The last gear in the side of a robot's wrist passes its drive inward to a reducer. Its driver is an idler of module 1.5 with 38 teeth, 57 mm away. Take the inner face of the idler's teeth as zero and count outward: the idler ends at 12 mm, a 15 × 28 × 7 mm bearing lies at 14 to 21, and a 15 × 32 × 9 mm bearing at −11 to −2. The reducer's input gear has a 12 mm bore with a 4 mm key at −56 to −32, and has to be clamped endwise there. Its tail runs on to −75, with a bore of 22 mm. Up to 22 N·m passes, at about 1,700 rpm and in both directions, in grease. 500 are wanted each year.

The distance of 57 mm calls for 38 teeth here too. They carry 22 / 0.0285 = 770 N, and are 12 mm wide like the idler's.

Teeth and shaft are one piece of 16MnCr5. So these teeth need no key, and the ground journals on both sides set how true they run. The blank is turned, hobbed, keyseated, case-hardened and ground.

Collars of Ø19 and 2 mm stand on each side of the teeth and rest on the bearings' inner rings. Inward, the Ø15 journal runs on to −32 mm and forms the shoulder for the input gear. The end behind it is Ø12, with 65 N/mm² of torsion before the keyseat, and stops at −55.5 mm. A disc of Ø16, which goes in through the gear's tail, and an M4 screw in the tapped end can then draw the gear tight.

The model, in CadQuery:

```python
"""Bend input gear."""

import math
import cadquery as cq

TIGHT = 0.01
LEAD = 0.5  # lead-in chamfer
THREAD_PITCH = 0.7  # M4
DRILL_POINT = 140


def polar(radius, angle):
    return radius * math.cos(angle), radius * math.sin(angle)


def stepped(start, *steps):
    """The outline (r, z) through steps (diameter, up to z), with a lead-in on every outside corner."""
    points = []
    for k, (d, end) in enumerate(steps):
        before, after = (min(LEAD, (d - steps[n][0]) / 4) if 0 <= n < len(steps) else LEAD for n in (k - 1, k + 1))
        points += [(d / 2 - before, start), (d / 2, start + before)] if before > 0 else [(d / 2, start)]
        points += [(d / 2, end - after), (d / 2 - after, end)] if after > 0 else [(d / 2, end)]
        start = end
    return points


WRIST_INPUT_BORE, WRIST_INPUT_LENGTH, WRIST_INPUT_Z = 12, 24, -43  # the reducer's input gear: bore, length of the bore; and where the bore starts, from the reducer's output face
GEAR_WIDE = 12
MODULE, COUNT = 1.5, 38
BEND_SEAT_Y = -86
CHEEK_BEND = 97  # how far out the gear room's floor lies
BACKLASH, PRESSURE_ANGLE = 0.03, 20  # each gear of a pair is thinned by the backlash
KEY_WIDTH, KEY_LENGTH, KEY_SUNK = 4, 20, 2.5  # DIN 6885
TAP, TAP_DEPTH = 4, 10

TIP = MODULE * (COUNT + 2)
BEND_GEAR_Y = CHEEK_BEND + 2
BEND_INPUT_Z = WRIST_INPUT_Z - BEND_SEAT_Y - BEND_GEAR_Y
BEND_INPUT_END = BEND_INPUT_Z + 0.5
IDLER_STEPS = ((15 + TIGHT, -2), (19, 0), (TIP, GEAR_WIDE), (19, GEAR_WIDE + 2), (15 + TIGHT, GEAR_WIDE + 9))
BEND_INPUT = stepped(BEND_INPUT_END, (WRIST_INPUT_BORE + TIGHT, BEND_INPUT_Z + WRIST_INPUT_LENGTH), *IDLER_STEPS)


def spun(outline):
    """A solid of revolution about z from a closed outline (r, z)."""
    return cq.Workplane("XZ").polyline(outline).close().revolve(360, (0, 0), (0, 1))


def half_gap(radius):
    """Half the angle between two involute teeth at a radius."""
    pitch, angle = MODULE * COUNT / 2, math.radians(PRESSURE_ANGLE)
    there = math.acos(min(1, pitch * math.cos(angle) / radius))
    return math.pi / 2 / COUNT + BACKLASH / 2 / pitch - (math.tan(angle) - angle) + (math.tan(there) - there)


def flank_radii(dedendum, addendum):
    pitch = MODULE * COUNT / 2
    root, top = pitch - dedendum * MODULE, pitch + addendum * MODULE + 0.2
    start = max(pitch * math.cos(math.radians(PRESSURE_ANGLE)), root + 0.2 * MODULE)
    return [root, start, start + 0.4 * (top - start), top]


def tooth_gap():
    """The gap between two teeth, about the x axis, from one flank."""
    flank = [polar(r, half_gap(r)) for r in flank_radii(1.25, 1)]
    other = [(x, -y) for x, y in flank]
    beyond = (flank[-1][0] + flank[-1][1] / 2, 0)
    return (
        cq.Workplane("XY")
        .moveTo(*flank[0])
        .lineTo(*flank[1])
        .threePointArc(flank[2], flank[3])
        .lineTo(*beyond)
        .lineTo(*other[3])
        .threePointArc(other[2], other[1])
        .lineTo(*other[0])
        .close()
        .extrude(GEAR_WIDE)
    )


blank = spun([(0, BEND_INPUT[0][1]), *BEND_INPUT, (0, BEND_INPUT[-1][1])])

gap = tooth_gap().val()
gaps = cq.Workplane("XY").polarArray(0, 180 / COUNT, 360, COUNT).eachpoint(lambda loc: gap.moved(loc))

keyseat = (
    cq.Workplane("YZ", origin=(WRIST_INPUT_BORE / 2 - KEY_SUNK, 0, BEND_INPUT_Z + 12))
    .slot2D(KEY_LENGTH, KEY_WIDTH, 90)
    .extrude(KEY_SUNK + 0.5)
)

core = TAP - THREAD_PITCH
thread_end = BEND_INPUT_END + TAP_DEPTH
drill_end = thread_end + 2 * THREAD_PITCH
tap = spun([
    (0, BEND_INPUT_END),
    (TAP / 2, BEND_INPUT_END),
    (TAP / 2, thread_end),
    (core / 2, thread_end),
    (core / 2, drill_end),
    (0, drill_end + core / 2 / math.tan(math.radians(DRILL_POINT / 2))),
])

result = blank.cut(gaps).cut(keyseat).cut(tap)
```
